A 10 mm vacuum hose runs past a spinning belt pulley inside a robot's forearm. Touching it would wear the hose through. Keep them apart.

Origin: the pulley's axis, on the face of its motor plate. u points along the arm to the wrist, v up, w outward.
- Pulley: 51.6 mm over its flanges, w = 15 to 28, up to 5,000 rpm, with a belt leading off towards the wrist.
- Hose: comes from the elbow side, passes over the pulley at v = 38, w = 22, and runs on along u.
- Fixing: one M5 screw of the motor plate, at u = 41, v = 14, can be shared.
- Walls: the arm's side at v = 53, a cast cover at w = 46.
- Screw boss inside that cover: round u = -10, v = 57.5, from w = 19 outward, 21.5 mm across at w = 22.

The hose shifts a little as the arm rolls. There is hardly any load. Make 80 a year, with no money for a mould.

The only screw on offer is 41 mm beyond the pulley's axis, yet the hose needs guarding right above it. So the part is a saddle with a long snout that reaches back over the pulley.

The snout ends 52 mm from the screw's line, 11 mm past the pulley's highest point. Most of it is 17 mm outside, so its underside is at v = 29.5, and the flange's top at 25.8: at least 3.7 mm of air. Above its end that size would leave too little: the snout's top would be at v = 46.5, and the cover's boss comes down to 46.7. Casting and print vary by more than that 0.2 mm, so they could touch. The last 13 mm of the snout, which pass the boss, are therefore only 14.5 mm outside, which leaves 1.5 mm.

The last 16 mm of the snout are bored 10.5 mm and fix the hose's line. Behind that the bore is 13 mm, to ease threading. The wall there is 2 mm, and at the slim end too. In a 10 mm bore a 10 mm hose would have no play, and a print can come out 0.3 mm tight: the snout's end would grip the hose, which then would neither thread easily nor shift. The slimming stops 3 mm short of the 13 mm bore, as right up to it only 0.75 mm of wall would join the snout's end to the rest.

A foot 9 mm thick takes the shared screw and stays below the belt. Saddle, foot and thin snout in one piece would need a mould with a long core. Printed in PA12 powder it needs none, and nylon is kind to the hose.

Bare nylon can't take the shared screw's force. That screw also holds the motor plate, and pulls with some 6 kN; on the 33 mm² under its head that is 180 MPa, and PA12 yields near 45. The nylon would give and the screw go slack. The plate has three more, but the guide would be loose beside the pulley. So a steel sleeve stands in the foot, 10 mm outside, 5.5 mm inside and 8.7 mm long, with a 15 mm washer under the screw's head. The foot's hole is 10.5 mm, so that the sleeve slips in even if the print comes out tight.

The sleeve is 0.3 mm shorter than the foot, so that the washer nips the nylon even if the foot prints 0.2 mm thin. The nylon under the washer, some 90 mm², yields at about 4 kN. The screw's 6 kN therefore bring the washer down onto the steel, which carries the rest and takes over what the nylon gives up with time.

CAD program (CadQuery, mm):

```python
"""Hose guide. Its snout keeps the hose off the motor pulley.

The origin lies at the brief's u = 41, v = 38, w = 0; x points down (against v), y along u and z along w.
"""

import cadquery as cq

LEAD_IN = 0.4
HOSE_SNOUT = 52


def cable_clamp(d, height, ear=24):
    """A saddle on z = 0 whose bore runs along y."""
    side, top = d / 2 + 5, height + d / 2 + 4
    return (
        cq.Workplane("XZ")
        .polyline([(-side, 0), (ear + 7, 0), (ear + 7, 9), (side, 9), (side, top), (-side, top)])
        .close()
        .extrude(8, both=True)
        .edges("|Y")
        .edges(">Z")
        .fillet(d / 2 + 3)
        .cut(cq.Workplane("XZ", origin=(0, 0, height)).circle(d / 2).extrude(8, both=True))
    )


snout = (
    cq.Workplane("XY", origin=(0, 0, 22))
    .polyline([
        (10.5 / 2 + LEAD_IN, -HOSE_SNOUT),
        (14.5 / 2 - LEAD_IN, -HOSE_SNOUT),
        (14.5 / 2, LEAD_IN - HOSE_SNOUT),
        (14.5 / 2, 13 - HOSE_SNOUT),  # slim where it passes the cover's boss
        (17 / 2 - LEAD_IN, 13 - HOSE_SNOUT),
        (17 / 2, 13 + LEAD_IN - HOSE_SNOUT),
        (17 / 2, -7),
        (10.5 / 2, -7),
        (10.5 / 2, LEAD_IN - HOSE_SNOUT),
    ])
    .close()
    .revolve(360, (0, 0), (0, 1))
)

hose_bore = cq.Workplane("XZ", origin=(0, 8, 22)).circle(13 / 2).extrude(8 + HOSE_SNOUT - 16)
screw_bore = cq.Workplane("XY").center(24, 0).circle(10.5 / 2).extrude(9)  # for the steel sleeve that takes the screw's force

result = cable_clamp(10, 22).union(snout).cut(hose_bore).cut(screw_bore)
```
